At the four corners of a patrol robot, a touch-sensitive rubber strip bends round the skirt and needs a guard against scraping on walls and kerbs, without dulling its response. That is 800 guards a year, outdoors in sun, rain and frost. Heights count from the skirt's lower edge. The skirt's two faces meet at 101 degrees with an outside radius of 16 mm. The strip lies on it from 0 to 18 mm high and stands 9.5 mm out, its two outer edges rounded to 7 mm. The skirt is 2 mm aluminium sheet and offers one M4 thread on each face, 42 mm from the corner's sharp point and 35 mm up, in a nut pressed from behind into a 5.4 mm hole; the screws run in steel sleeves of 6 mm outside diameter and 4 mm length, with a 12 mm flange.

A guard that must pass a touch on has to be soft and thin in front, and held somewhere else. I make it a hollow EPDM cap: the rubber stands weather and ozone, and a simple press mould suits 800 a year.

The groove matches the strip, 18 × 9.5 mm, so no gap has to close before the strip feels a push. The wall in front of it is 4 mm, with a 2 mm lip below. Above the strip the cap is 8 mm thick beside the skirt and 4 mm at its thinnest, where the nose begins. In all it stands 13.5 mm off the skirt.

It hangs by an ear 4 mm thick that rises to 44 mm, well above the strip, so the screws don't stiffen the nose. The ear's 6 mm holes fit the sleeves, whose length equals the ear's thickness; the screws tighten on steel and the rubber isn't crushed. But each sleeve stands on a rim of the skirt only 0.3 mm wide round the 5.4 mm hole. That is 5.4 mm², and at 160 MPa the aluminium yields there under 0.9 kN. So the screws are tightened to 0.5 N m, which pulls about 0.6 kN, and secured with threadlocker.

The cap runs 58 mm along each face, 16 mm past the screws. One section is swept round the corner, so the mould opens along the corner's bisector. The two screw holes stand 39 degrees off that line and are punched after moulding.

The part in build123d (millimetres):

```python
"""Bumper corner. A hollow cap over the switch edge: it hangs by its ear, and its thin nose passes a touch on."""

import math
from build123d import *

SIDES = (-1, 1)
SHELL_X = 388
SHELL_Y = 324
NOSE_X = 428
CREASE_Y = 125
SHELL_R = 16
FACET = math.degrees(math.atan2(NOSE_X - SHELL_X, SHELL_Y - CREASE_Y))
BUMPER_H, BUMPER_T, BUMPER_R, GUARD_T, GUARD_REACH = 18, 9.5, 7, 13.5, 58
GUARD_LIP, GUARD_NOSE_H, GUARD_RIB_T, GUARD_RIB_H, GUARD_EAR_T, GUARD_H = 2, 20.5, 8, 26, 4, 44  # heights above the skirt's edge
GUARD_SCREW, GUARD_SLEEVE = (42, 35), (4.3, 6, 12, 1)  # the sleeve's bore, outside, flange and its thickness


def sin(degrees):
    return math.sin(math.radians(degrees))


def cos(degrees):
    return math.cos(math.radians(degrees))


def frame(origin, z_dir, x_dir=None):
    return Plane(origin=origin, x_dir=x_dir, z_dir=z_dir).location


def outline(points, radii=0, plane=Plane.XY):
    """A face through the points, with a radius at each corner."""
    radii = radii if isinstance(radii, list) else [radii] * len(points)
    with BuildSketch() as face:
        with BuildLine():
            Polyline(*points, close=True)
        make_face()
        for point, radius in zip(points, radii):
            if radius:
                fillet(face.vertices().sort_by_distance((*point, 0))[0], radius)
    return plane * face.sketch


def round_corner(reach):
    """The shell's outside round one corner, in that corner's frame."""
    half = (90 + FACET) / 2
    return [(-reach * cos(half), -reach * sin(half)), (0, 0), (-reach * cos(half), reach * sin(half))]


def on_corner(side, reach, z):
    """A place on the shell's outside beside a corner, with z pointing out."""
    half = (90 + FACET) / 2
    return frame((-reach * cos(half), side * reach * sin(half), z), (sin(half), side * cos(half), 0), (0, 0, 1))


def along_corner(shape, radii):
    """A section, as (height, distance from the skirt), swept round a corner of the shell."""
    start, corner, end = round_corner(GUARD_REACH)
    across = Plane(origin=start, x_dir=(0, 0, 1), z_dir=Vector(start) - Vector(corner))
    with BuildPart() as swept:
        with BuildLine() as path:
            FilletPolyline(start, corner, end, radius=SHELL_R)
        sweep(outline([(z, -n) for z, n in shape], radii, across), path.wire())
    return swept.part


def guard_groove():
    return along_corner([(0, 0), (BUMPER_H, 0), (BUMPER_H, BUMPER_T), (0, BUMPER_T)], [0, 0, BUMPER_R, BUMPER_R])


shape = [(-GUARD_LIP, 0), (GUARD_H, 0), (GUARD_H, GUARD_EAR_T), (GUARD_RIB_H, GUARD_EAR_T), (GUARD_RIB_H, GUARD_RIB_T), (GUARD_NOSE_H, GUARD_RIB_T), (GUARD_NOSE_H, GUARD_T), (-GUARD_LIP, GUARD_T)]
with BuildPart() as guard:
    add(along_corner(shape, [0, 0, 2, 0, 3, 0, 5, 11]))
    add(guard_groove(), mode=Mode.SUBTRACT)
    with Locations(*[on_corner(side, *GUARD_SCREW) for side in SIDES]):
        Hole(GUARD_SLEEVE[1] / 2, 10)

result = guard.part
```
